When the box is shut or being carried, its hinged tray has to stay down. Design the catch for it: it should snap as the tray is lowered and let go at the push of one finger, 10 N at most.

Measure from the outer top edge of the tray's rim. The rim is 1.6 mm thick there; further down the tray is up to 0.2 mm wider. Two bosses, 7 mm across with 2.8 mm pilot holes, have their tops 26.5 mm below the edge, 6.6 mm inward, 10 mm apart along the rim. The tray's underside passes 5.5 mm above them. The box's wall is 3.5 mm outward at boss level and 5.8 mm at the rim. Indoors of the seal, -40 to +60 °C. One per box, 50,000 a year.

A single moulded spring arm does both jobs, so there is no separate spring. It is PC-ABS, injection moulded, 12 mm wide and 2.4 mm thick at its root, and rises from a 2 mm foot that slips under the tray.

The barb reaches 1.5 mm over the rim, nearly its full thickness, with 0.3 mm of play below it. Its upper face slopes steeply, so the tray coming down pushes the arm aside.

The arm carries on 11 mm above the rim as a finger tab. Pushed outward about 32 mm above the foot, it needs some 5 N to clear the rim (taking 2.3 GPa), which bends the root to 5.3 x 32.5 / (12 x 2.4² / 6) = 15 MPa, well within what the plastic springs back from. The wall leaves more than twice the travel needed.

Two thread-forming screws hold the foot, their heads about 0.6 mm under the tray. A slide in the mould forms the barb's underside.

The model, in CadQuery:

```python
"""Tray catch. A spring arm whose barb lies over the tray's rim; the finger tab is in line, above the barb.
Drawn where it sits in the box, the middle of whose back is the origin: the rim's outer top edge runs along Y at x = 91.8, z = 42.
+X is outward, +Z up, and the two bosses are centred on y = 92."""

import cadquery as cq

DRAFT = 1
RIB_DRAFT = 0.6
CLEAR_D = 3.9
TRAY = (184, 180, 35)
TRAY_Z = 30
TRAY_UP = 12
TRAY_X = TRAY[0] / 2
TRAY_TOP = TRAY_Z + TRAY_UP
CATCH_X = TRAY_X + 0.2
CATCH_Y = 92
CATCH_W = 12
CATCH_T = 2.4
CATCH_TOP = 53
BARB = 1.9
BARB_GAP = 0.3
CATCH_SCREWS = [(CATCH_X - 7, CATCH_Y + y) for y in (-5, 5)]
HOOK_T = 2
HOOK_Z = 15.5

x, z = CATCH_X, TRAY_TOP + BARB_GAP

# Spring arm: the side outline, drafted across its width and thickest at HOOK_Z
side = (
    cq.Workplane("XZ", origin=(0, CATCH_Y, 0))
    .polyline([
        (x, HOOK_Z + 1), (x + CATCH_T, HOOK_Z + 1), (x + CATCH_T - 0.35, CATCH_TOP), (x + 0.2, CATCH_TOP), (x + 0.1, z + 5),
        (x - BARB, z + 0.6), (x - BARB, z), (x, z),
    ])
    .close()
    .extrude(CATCH_W, both=True)
)
arm = (
    cq.Workplane("XY", origin=(x, CATCH_Y, HOOK_Z))
    .rect(20, CATCH_W)
    .extrude(CATCH_TOP - HOOK_Z + 1, taper=RIB_DRAFT)
    .intersect(side)
)

# Foot with its screw holes
foot = (
    cq.Workplane("XY", origin=(x + CATCH_T - 7.1, CATCH_Y, HOOK_Z))
    .placeSketch(cq.Sketch().rect(14.6, CATCH_W + 8).vertices().fillet(1.5))
    .extrude(HOOK_T, taper=DRAFT)
)
screws = (
    cq.Workplane("XY", origin=(0, 0, HOOK_Z))
    .pushPoints(CATCH_SCREWS)
    .circle(CLEAR_D / 2)
    .extrude(HOOK_T)
)

result = foot.union(arm).cut(screws)
```
